The transfer chamber of a bench glove box needs a front lower edge that holds its floor pane and gives the outer door a landing. Measure from the chamber's front face, underside and mid-width.
- Ends: 20 mm corner cubes, 250 mm apart, each with a 17 mm square leg, 18 mm long, pointing inward. The legs are channels with 2 mm walls, open at the top.
- Floor pane: its rubber channel, 6.6 mm thick and 10 mm deep, starts 20 mm back, centred 4.5 mm up. It needs 0.3 mm squeeze a side and continues round the corners.
- Door: its sponge strip lands 2.5 to 8.5 mm up. A 39 N magnet pulls on a steel strike lying 20 mm up, 100 mm left, with two 2.9 mm screws 24 mm apart, 14.3 mm back.
- The door swings 180° about an upright axis 148 mm right, and is earthed here by a flexible lead.

A quarter of the loaded chamber's 78 N may hang on the right end. 300 a year.

One straight piece has to join two corners, grip a pane and offer a door something flat. An extruded 6063-T6 section does all three, sawn to 250 mm.

The tube is 20 mm square with 1.5 mm walls, so the 17 mm legs fit its bore. Two lips, 10 mm deep and 6 mm apart, squeeze the channel. Their ends are mitred at 45° to meet the next bars' lips. The front lower edge has a 1.5 mm radius, which leaves the sponge strip on flat metal.

Strength is no issue: 20 N on the end of a 250 mm cantilever gives 20 x 250 / 637 mm³ = 8 MPa.

Two 2.3 mm pilot holes in the top take the strike's screws, the left of which dips into the corner leg's open channel. A third, underneath and 85 mm right of the middle, takes the earth lead's, which cuts through the anodising. There the lead's ends part by about 125 mm with the door folded back; from the middle it would be about 295 mm.

CAD program (FreeCAD, mm):

```python
"""Chamber sill."""

import FreeCAD as App
import Part
from FreeCAD import Vector

TUBE, WALL, LIP, GROOVE, EDGE_R = 20, 1.5, 10, 6, 1.5
CHAMBER_W = 290
GAP = 2.7
CATCH_IN = 14.5
CATCH_POLE = 8.5
DOOR_CATCH_X = 100
STRIKE_HOLE = 14
STRIKE_PITCH = 24
BOND_OUTER = 85  # screw of the bonding lead, from the middle of its bar
PILOT_29 = 2.3


def pair(pitch, middle=0):
    return [middle - pitch / 2, middle + pitch / 2]


def clear(span):
    """The length of the bar between two square corners."""
    return span - 2 * TUBE


def drilled(face, places, offset, d):
    """Holes through one wall: "front" is the sill's underside, flush with the first lip, and "back" is its top."""
    z = {"front": 0, "back": TUBE - WALL}[face]
    return [Part.makeCylinder(d / 2, WALL, Vector(x, offset, z)) for x in places]


STRIKE_IN = CATCH_IN + CATCH_POLE + STRIKE_HOLE - TUBE - GAP


def strike_holes(face, middles, offset=STRIKE_IN):
    return drilled(face, [x for middle in middles for x in pair(STRIKE_PITCH, middle)], offset, PILOT_29)


length = clear(CHAMBER_W)
holes = strike_holes("back", [-DOOR_CATCH_X]) + drilled("front", [BOND_OUTER], TUBE / 2, PILOT_29)

piece = Part.makeBox(length, TUBE, TUBE, Vector(-length / 2, 0, 0))
outer_edge = [e for e in piece.Edges if e.CenterOfMass.isEqual(Vector(0, 0, 0), 1e-5)]
piece = piece.makeFillet(EDGE_R, outer_edge)
inside = TUBE - 2 * WALL
piece = piece.cut(Part.makeBox(length, inside, inside, Vector(-length / 2, WALL, WALL)))

# a groove between two square corners
end = length / 2 - LIP
lips = []
for z in (0, WALL + GROOVE):
    profile = Part.makePolygon([
        Vector(-length / 2, TUBE, z),
        Vector(length / 2, TUBE, z),
        Vector(end, TUBE + LIP, z),
        Vector(-end, TUBE + LIP, z),
        Vector(-length / 2, TUBE, z),
    ])
    lips.append(Part.Face(profile).extrude(Vector(0, 0, WALL)))
piece = piece.multiFuse(lips).removeSplitter()

for hole in holes:
    piece = piece.cut(hole)

result = piece
Part.show(result)
```
